A cleaning station for a wiping head needs a base that joins its parts to a pedestal, with sizes taken from the cup's centre. The cup, 132 × 90 mm, stands on top and is screwed from below with M6 at x −56 and 10, y ±35; a cylinder post, 75 × 12 mm, stands at (94, −130) on two M6 screws 52 mm apart, also from below, under a cover that spans x 52 to 136 and y −170 to −46. The pedestal's head lies beneath, from x 25 to 125 and y −37 to 73, with M6 threads at x 80 and 112, y 32 and 60, and a drain fitting 11.5 mm across its corners passes down at (40, 12). The scraper pushes back on the post with 120 N, 37 mm above the base; drips of the solvent, isopropanol, are normal and their vapour is flammable, so metal parts must be earthed, as the pedestal is. Four a year are needed.

Cup, post and pedestal only partly overlap, so the base is a flat plate cut to cover all three. Laser cutting follows that stepped outline at no extra cost: 202 × 243 mm overall, in 12 mm 6061, tumbled and powder-coated against drips. A full coat would insulate the plate, and a spark from it could light the vapour. So a ring 12 mm across is masked at each screw hole, on the side of the screw's head, and the screws earth the plate through the pedestal.

Ten 6.6 mm holes take the M6 screws: four down into the pedestal, beside the cup where a key reaches them, and six up into cup and post, all outside the pedestal's head. A 14 mm hole lets the drain fitting through.

The post stands 93 mm beyond the pedestal. The scraper's push, 43 mm above the middle of the plate's thickness, gives 120 × 43 = 5.2 N m, and about 1.5 kg of cylinder and valve adds 1.4 N m. Over 84 × 12² / 6 = 2,016 mm³, that is 3 N/mm², so the plate hardly moves when the scraper works.

The part in build123d (millimetres):

```python
"""Station base."""

import math
from collections import namedtuple
from types import SimpleNamespace as Sizes
from build123d import *

UP = (0, 0, 1)
DOWN = (0, 0, -1)
CLEARANCE = {4: 4.5, 5: 5.5, 6: 6.6, 8: 9, 10: 11, 12: 13.5, 16: 17.5, 20: 22}  # ISO 273
COUNTERBORE = {4: 8, 5: 10, 6: 11, 8: 15}  # DIN 974
DRILL_POINT = 118
Drilled = namedtuple("Drilled", "at along d depth blind tap thread pitch sink sink_depth nut", defaults=(False, 0, 0, 0, 0, 0, 0))
Plate = namedtuple("Plate", "outline thickness corner holes", defaults=((),))


def plain(d, along, depth, points, blind=False):
    return [Drilled(p, along, d, depth, blind) for p in points]


def clear(m, along, depth, points, sunk=0):
    return [Drilled(p, along, CLEARANCE[m], depth, sink=COUNTERBORE[m] if sunk else 0, sink_depth=sunk) for p in points]


def grid(xs, ys, zs):
    xs, ys, zs = (v if isinstance(v, (list, tuple)) else [v] for v in (xs, ys, zs))
    return [(x, y, z) for x in xs for y in ys for z in zs]


def pair(distance, middle=0):
    return middle - distance / 2, middle + distance / 2


SPAN = 1840
TUBE = 60
HALF = TUBE / 2
AXIS_OFFSET = 165  # from a portal's legs to its pulley shafts
FRONT = Sizes(name="front", y=0, side=1, beam=(-180, 2050), start=-75, carriage=1850, travel=(-1400, 0), plugs=-90)
DOCK = Sizes(y=300, length=260, h=40, t=5, knobs=220)  # where the service cart is made fast, with its cup under the front head; its lines are unplugged before it is let go
AXIS = Sizes(length=2100, back=-45, front=35, h=100, z=1165, wall=4, recess=26.5, recess_z=(-2, 46), port=-40, port_zs=(25, -8, -41), top_slot=-15, low_slot=10)
BLOCK = Sizes(length=73, w=62, top=27, under=4, screws=(32, 46), thread=6, apart=166)
CARRIAGE = Sizes(length=240, h=120, t=12, z=1155)
CARRIAGE_BACK = AXIS.front + BLOCK.top
LIFT = Sizes(bore=25, rod=12, guide=16, guides=70, stroke=50, w=93, t=42, length=88, yoke=10, gap=6, screws=38, screw_zs=(20, 68), z=1110)
PUSHER = Sizes(bore=16, rod=8, guide=10, guides=52, stroke=25, w=70, t=36, length=80, yoke=16, gap=6, screws=29, screw_zs=(8,))
UPRIGHT_BACK = CARRIAGE_BACK + CARRIAGE.t + LIFT.t
HEAD_Y = AXIS_OFFSET + UPRIGHT_BACK - LIFT.t / 2
PEDESTAL = Sizes(x=SPAN + HALF + DOCK.t, y=278, w=110, deep=100, t=4, foot=5, top=10, sight=20, sight_zs=(716, 811))
STATION = Sizes(x=FRONT.carriage, y=HEAD_Y, z=850, base=12, screws=((80, 112), (32, 60)), drain=(40, 12), hose=6)
CUP = Sizes(length=132, w=90, h=83, basin=(102, 62, 58), corner=11, notch=(52, 44, 38), notch_at=(59, -3.5), screws=((-56, 10), pair(70)), barrier=(0, 35), lid=4, window=(98, 48),
            cheek=(100, 14, 20), cheek_screws=70)  # of antistatic acetal
SCRAPER = Sizes(x=94, y=-44, z=49, t=12, screws=30, tip=-44, blade=18, bite=1, post=(75, 12), cover=(84, 124, 76), cover_t=1.5)
SOLENOID = Sizes(length=64, w=18, h=24, screws=52, ports=20)
PEDESTAL_XS, PEDESTAL_YS = (PEDESTAL.x - STATION.x, PEDESTAL.x - STATION.x + PEDESTAL.deep), pair(PEDESTAL.w, PEDESTAL.y - STATION.y)
STATION_SCREWS, CUP_SCREWS = clear(6, DOWN, STATION.base, grid(*STATION.screws, STATION.base)), clear(6, UP, STATION.base, grid(*CUP.screws, 0))
SCRAPER_POST_Y, COVER_Y = SCRAPER.y - PUSHER.length - SCRAPER.post[1] / 2, -(CUP.w + SCRAPER.cover[1]) / 2 - 1
SCRAPER_POST_SCREWS = clear(6, UP, STATION.base, grid(pair(SOLENOID.screws, SCRAPER.x), SCRAPER_POST_Y, 0))
COVER_XS, COVER_END = pair(SCRAPER.cover[0], SCRAPER.x), COVER_Y - SCRAPER.cover[1] / 2
STATION_BASE = Plate([(-CUP.length / 2, -CUP.w / 2), (COVER_XS[0], -CUP.w / 2), (COVER_XS[0], COVER_END), (COVER_XS[1], COVER_END), (COVER_XS[1], PEDESTAL_YS[1]), (PEDESTAL_XS[0], PEDESTAL_YS[1]),
                      (PEDESTAL_XS[0], CUP.w / 2), (-CUP.length / 2, CUP.w / 2)], STATION.base, 2, STATION_SCREWS + CUP_SCREWS + SCRAPER_POST_SCREWS + plain(14, UP, STATION.base, [(*STATION.drain, 0)]))
STANDING = (Align.CENTER, Align.CENTER, Align.MIN)


def polygon(points):
    return Face(Wire.make_polygon(points if sum(a[0] * b[1] - a[1] * b[0] for a, b in zip(points, points[1:] + points[:1])) > 0 else points[::-1]))


def outline(plate):
    with BuildSketch() as sketch:
        add(polygon(plate.outline))
        fillet(sketch.vertices(), plate.corner)
    return sketch.sketch


def rod(d, at, along, length, mode=Mode.ADD):
    with Locations(Plane(at, z_dir=along)):
        Cylinder(d / 2, length, align=STANDING, mode=mode)


def drill(holes):
    for h in holes:
        for d, depth in ((h.d, h.depth), (h.tap, h.thread), (h.sink, h.sink_depth)):
            if d:
                rod(d, h.at, h.along, depth, Mode.SUBTRACT)
        if h.blind:
            with Locations(Plane(Vector(h.at) + Vector(h.along) * h.depth, z_dir=h.along)):
                Cone(h.d / 2, 0, h.d / 2 / math.tan(math.radians(DRILL_POINT / 2)), align=STANDING, mode=Mode.SUBTRACT)


with BuildPart() as part:
    extrude(outline(STATION_BASE), STATION_BASE.thickness)
    drill(STATION_BASE.holes)

result = part.part
```
